- Closes the filler neck of a 20 litre pesticide tank on a drone. Opened every flight, with wet gloves.
- Datum: the neck's axis, heights from the neck's foot; mm.
- The neck is 96 across and 29 high. Its thread ridge stands out 2.7, is 1.6 wide at the tip with flanks at 40 degrees, has a pitch of 6 and runs two turns from height 11.
- On the rim lie a soft seal (2.1 squeezed), a strainer's flange (1.5) and a second soft seal (2.1) under the cap.
- Air must enter as the pump draws, and no liquid may leave. A bought umbrella valve does this: 17 across, with a 3 mm stem hole in a 2.5 thick seat.
- A 3 mm tether ties the cap to the tank.
- About 3 N m by hand; sun and chemicals. 3,000 a year.

Gloved hands and pesticide set the terms. Polypropylene stands the chemicals, but plain grades turn brittle in the sun, so it must be a UV-stabilised one. Moulding gives the grips for nothing: four lobes round the rim, 116 mm across, and four lugs 7 mm tall on top.

The inside roof lies 34.7 mm above the neck's foot: the neck's 29 plus the flange and two squeezed seals. The bore is 97.2 mm, which leaves 0.6 mm round the neck and the same over its ridge.

At 3,000 a year I'd rather not pay for an unscrewing core. The cap is moulded on a plain core and the thread is chased on a lathe afterwards. The skirt is thick enough to leave at least 1.7 mm outside the groove.

In the middle a well takes the valve's stem, with six 2.5 mm air holes round it. They lie on a 9.6 mm circle, well inside the valve's 17 mm lip. The skirt also has a slot.

The tether's loop goes round the boss on top, so that the cap can turn. From a plain 30 mm boss that stands only 2.7 mm above the step round it and narrows upward, a 3 mm cord would slip off when the cap hangs. So the boss is 34 mm across and rises 5.8 mm above the cap's top, and a groove 3.5 mm high is turned into it just above the step, down to 30 mm, on the lathe that chases the thread. That leaves a lip 1.5 mm thick, which stands out 2 mm over the loop. The boss's sides are nearly upright, as more taper would eat into the lip. The hollow under the boss is 26 mm across at the roof, which leaves at least 2.3 mm of wall behind the groove; if it were as much wider as the boss, only 0.3 mm would be left. It ends 2.5 mm under the boss's top, so that no thick lump forms there.

CAD program (FreeCAD, mm):

```python
"""Filler cap."""

import math
import FreeCAD as App
import Part
from FreeCAD import Vector

DRAFT, THREAD_DRAFT = (math.tan(math.radians(angle)) for angle in (1, 0.7))
NECK_D = 96
NECK_H = 29
NECK_PITCH = 6
NECK_THREAD_Z = 11
NECK_RIDGE = 2.7
NECK_TIP = 1.6
NECK_ANGLE = 40
CAP_SEAL_T = 2.1
CAP_D, CAP_H, CAP_WALL, CAP_LOBE, CAP_BAND = 107, 34, 3, 4.5, 19
CAP_CLEAR, CAP_THREAD_TIP, CAP_THREAD_TURNS = 0.6, 1.9, 5  # the room round the neck and over its ridge
CAP_LUG_R, CAP_LUG_H, CAP_BOSS_D, CAP_BOSS_H, CAP_WELL_D = (34, 55), 7, 34, 5.8, 16
CAP_LOOP_D, CAP_LOOP_H = 30, 3.5  # the groove for the tether's loop, under the boss's lip
CAP_STEP_D, CAP_STEP_H, CAP_SLOT, CAP_SLOT_Z = 60, 0.8, (26, 3), 6
VENT_STEM = 3
VENT_SEAT_T = 2.5
VENT_HOLE = 2.5
VENT_HOLES = 6
VENT_CIRCLE = 9.6
STRAINER_WALL = 1.5

ORIGIN, Z_AXIS = Vector(0, 0, 0), Vector(0, 0, 1)


def rounded_rectangle(length, width, r, z):
    """A centred rectangle with round corners, as a wire at the height z."""
    x, y = length / 2 - r, width / 2 - r
    centres = [(x, y), (-x, y), (-x, -y), (x, -y)]
    arcs = [Part.makeCircle(r, Vector(cx, cy, z), Z_AXIS, 90 * k, 90 * k + 90) for k, (cx, cy) in enumerate(centres)]
    edges = []
    for k, arc in enumerate(arcs):
        following = arcs[(k + 1) % 4]
        edges += [arc, Part.makeLine(arc.Vertexes[-1].Point, following.Vertexes[0].Point)]
    return Part.Wire(edges)


def tapered(placement, size, r, length, draft):
    """A rounded rectangle on the placement's plane, drawn along its normal and narrowing by the draft (widening, if that is negative)."""
    more = -draft * length
    block = Part.makeLoft([rounded_rectangle(size[0], size[1], r, 0),
                           rounded_rectangle(size[0] + 2 * more, size[1] + 2 * more, r + more, length)], True, True)
    block.Placement = placement
    return block


def section(profile, y=0):
    """A closed polygon of (x, z) points, as a wire."""
    points = [Vector(x, y, z) for x, z in profile]
    return Part.makePolygon(points + points[:1])


def turned(profile, angle=360):
    """A half section revolved: (r, z) about Z."""
    return Part.Face(section(profile)).revolve(ORIGIN, Z_AXIS, angle)


def polar(shape, count, start=0):
    """Copies of the shape, evenly spaced about Z."""
    return [shape.rotated(ORIGIN, Z_AXIS, start + k * 360 / count) for k in range(count)]


def thread_turns(narrow, wide, tip, angle, pitch, turns):
    """A thread's ridge or groove about Z, from z = 0: tip wide at the radius narrow, and flaring by the angle toward the radius wide."""
    half = tip / 2 + round(math.tan(math.radians(angle / 2)), 3) * abs(narrow - wide)
    profile = section([(wide, -half), (narrow, -tip / 2), (narrow, tip / 2), (wide, half)])
    helix = Part.Wire(Part.makeHelix(pitch, pitch, narrow))
    turn = helix.makePipeShell([profile], True, True)
    return [turn.translated(Vector(0, 0, k * pitch)) for k in range(turns)]


CAP_ROOF = NECK_H + STRAINER_WALL + 2 * CAP_SEAL_T  # the cap's inside, over the neck's foot: a seal lies under the strainer's flange, and one on it
CAP_TOP, CAP_BORE, CAP_THREAD_D = CAP_ROOF + CAP_WALL, NECK_D + 2 * CAP_CLEAR, NECK_D + 2 * (NECK_RIDGE + CAP_CLEAR)
CAP_PLAY = CAP_THREAD_TIP + 2 * CAP_CLEAR * math.tan(math.radians(NECK_ANGLE / 2)) - NECK_TIP
CAP_THREAD_Z = NECK_THREAD_Z - 2.5 * NECK_PITCH + CAP_PLAY / 2 - 0.03  # tightened, the flanks bear on one side


def cap_slot():
    placement = App.Placement(Vector(0, -CAP_BORE / 2 + 4, CAP_TOP - CAP_H + CAP_SLOT_Z), App.Rotation(Vector(1, 0, 0), 90))
    return tapered(placement, CAP_SLOT, 1, 60, -DRAFT)


def cap_moulding():
    """On the neck's plane. Four lobes and four lugs give a grip; air comes in through the holes in the well."""
    r, top, skirt = CAP_D / 2, CAP_TOP, CAP_TOP - CAP_H
    band, well, boss, step = top - CAP_BAND, CAP_WELL_D / 2, CAP_BOSS_D / 2, CAP_STEP_D / 2
    loop, hollow_top = CAP_LOOP_D / 2, top + CAP_BOSS_H - 2.5  # the hollow under the boss keeps clear of the loop's groove
    cap = turned([(0, CAP_ROOF + VENT_SEAT_T), (well - 0.4, CAP_ROOF + VENT_SEAT_T), (well, top + CAP_BOSS_H), (boss, top + CAP_BOSS_H), (boss + 0.1, top + CAP_STEP_H),
                  (step - 0.5, top + CAP_STEP_H), (step, top), (r - 2, top), (r - 0.5, top - 1.7), (r - 0.2, band), (r - 0.5, skirt),
                  (CAP_BORE / 2 + 1.2, skirt), (CAP_BORE / 2 + THREAD_DRAFT * (CAP_ROOF - skirt), skirt + 1), (CAP_BORE / 2, CAP_ROOF),
                  (loop - 2, CAP_ROOF), (loop - 2.5, hollow_top), (well + 2.5, hollow_top), (well + 2, CAP_ROOF), (0, CAP_ROOF)])

    ends = []
    for z, out, half in ((band, CAP_LOBE, 22), (top - 2, CAP_LOBE - 0.3, 21)):
        arc = Part.makeCircle(r + out, Vector(0, 0, z), Z_AXIS, -half + 6, half - 6)
        x, y = (r - 1.5) * math.cos(math.radians(half)), (r - 1.5) * math.sin(math.radians(half))
        back = Part.makePolygon([arc.Vertexes[-1].Point, Vector(x, y, z), Vector(r - 1.5, 0, z), Vector(x, -y, z), arc.Vertexes[0].Point])
        ends.append(Part.Wire([arc] + back.Edges))
    lobe = Part.makeLoft(ends, True, True)

    hollow = turned([(r, band), (r + CAP_LOBE - 1.8, band), (r + CAP_LOBE - 2.2, CAP_ROOF - 2), (r + 0.2, CAP_ROOF - 2)], 30)
    hollow = hollow.rotated(ORIGIN, Z_AXIS, -15)
    hollow = hollow.common(tapered(App.Placement(Vector(r, 0, band), App.Rotation()), (30, r / 2), 1, CAP_BAND, DRAFT))

    lug = Part.Face(section([(CAP_LUG_R[0], top - 1), (CAP_LUG_R[1] - 2, top - 1), (CAP_LUG_R[1] - 4, top + CAP_LUG_H), (CAP_LUG_R[1] - 9, top + CAP_LUG_H)], -2.5))
    lug = lug.extrude(Vector(0, 5, 0))
    lug = lug.common(tapered(App.Placement(Vector(0, 0, top - 1), App.Rotation()), (200, 3.4), 1, CAP_LUG_H + 2, 3 * DRAFT))

    for shape in polar(lobe, 4):
        cap = cap.fuse(shape)
    for shape in polar(hollow, 4):
        cap = cap.cut(shape)
    for shape in polar(lug, 4, 45):
        cap = cap.fuse(shape)
    cap = cap.removeSplitter()
    cap = cap.cut(cap_slot())
    cap = cap.cut(Part.makeCylinder(VENT_STEM / 2, top))
    for hole in polar(Part.makeCylinder(VENT_HOLE / 2, top, Vector(VENT_CIRCLE / 2, 0, 0)), VENT_HOLES):
        cap = cap.cut(hole)
    return cap


grooves = [turn.rotated(ORIGIN, Z_AXIS, 180).translated(Vector(0, 0, CAP_THREAD_Z))
           for turn in thread_turns(CAP_THREAD_D / 2, CAP_BORE / 2 - 0.2, CAP_THREAD_TIP, NECK_ANGLE, NECK_PITCH, CAP_THREAD_TURNS)]
cap = cap_moulding()
# turned after moulding, like the thread: the groove for the tether's loop
low, inner, outer = CAP_TOP + CAP_STEP_H, CAP_LOOP_D / 2, CAP_BOSS_D / 2 + 1
cap = cap.cut(turned([(inner, low), (outer, low), (outer, low + CAP_LOOP_H), (inner, low + CAP_LOOP_H)])).removeSplitter()
for groove in grooves:
    cap = cap.cut(groove)

result = cap
Part.show(result)
```
